A floor-cleaning robot needs 20,000 doors a year to close the battery bay in its underside, hold up a 0.4 kg lithium-ion pack and resist flame as appliance safety rules ask. Measured from the bay's centre on the robot's flat underside, X forward, the opening is 38.6 mm long in X and 142 mm wide, the pack's face lies 2 mm inside, with a cushion 30 mm square and 3 mm thick under its middle, and four sockets, 9.4 mm across and 4 mm deep, with holes for 2.9 mm screws, sit at X −29, Y ±22 and X 29, Y ±38. The door must leave free a caster well of 21 mm radius at X 48, Y 0 and a switch, 10.5 × 15 mm, at X 40, Y 58, and brushes that sweep past leave it 2.5 mm below the underside.

Flame resistance next to lithium cells settles the material: ABS in a V0 grade, injection moulded. The door lies on the outside as a 2 mm plate, within the 2.5 mm that the brushes leave. It measures 72 × 148 mm and overlaps the opening by 3 mm at its ends and by 4.7 to 16.7 mm along its long sides, most where the screws need the room.

The front edge steps back to X 24 in the middle, which keeps it 3 mm off the caster's well.

Four bosses, 9 mm across, enter the 9.4 mm sockets and locate the door before any screw is in. The screw heads sink 4 mm into them and bear on 2 mm of plastic, so nothing hangs below the plate. Four ribs, 1.5 mm high, stop half a millimetre short of the pack. The inner two, at Y ±17, also frame the cushion.

The part in FreeCAD (millimetres):

```python
"""Battery door. The bay's centre on the robot's underside lies at X 84, Y 0, Z 10; X points forward and Z up into the robot."""

import math

import FreeCAD as App
import Part
from FreeCAD import Vector

WALL = 2
DRAFT = 0.6
CLEAR = 3.2
FLOOR_Z = 10
FLOOR_TOP = FLOOR_Z + WALL
CELLS_X = 84
CELLS_BAY = (38.6, 142)
DOOR_SCREWS = ((55, -22), (55, 22), (113, -38), (113, 38))


def holes(places, d, z0, z1):
    return [Part.makeCylinder(d / 2, z1 - z0, Vector(x, y, z0)) for x, y in places]


def bosses(places, z0, z1, d):
    """Posts that are d across at their tip, z1."""
    foot = d / 2 + (z1 - z0) * math.tan(math.radians(DRAFT))
    return [Part.makeCone(foot, d / 2, z1 - z0, Vector(x, y, z0)) for x, y in places]


half = CELLS_BAY[1] / 2 + 3
points = [(48, -30), (60, -half), (108, -half), (120, -46), (120, -31), (108, -20), (108, 20), (120, 31), (120, 46), (108, half), (60, half), (48, 30)]
outline = Part.makePolygon([Vector(x, y, FLOOR_Z - WALL) for x, y in points + points[:1]])
part = Part.Face(outline).extrude(Vector(0, 0, WALL))
part = part.makeFillet(3, [e for e in part.Edges if e.BoundBox.ZLength > WALL / 2])

part = part.fuse(bosses(DOOR_SCREWS, FLOOR_Z - 1, 14, 9))
part = part.cut(bosses(DOOR_SCREWS, FLOOR_Z - 3, 12, 6.2))
part = part.cut(holes(DOOR_SCREWS, CLEAR, 11, 15))
ribs = [Part.makeBox(34, 1.2, FLOOR_TOP - 0.5 - FLOOR_Z, Vector(CELLS_X - 17, y - 0.6, FLOOR_Z)) for y in (-50, -17, 17, 50)]
part = part.fuse(ribs)

result = part.removeSplitter()
Part.show(result)
```
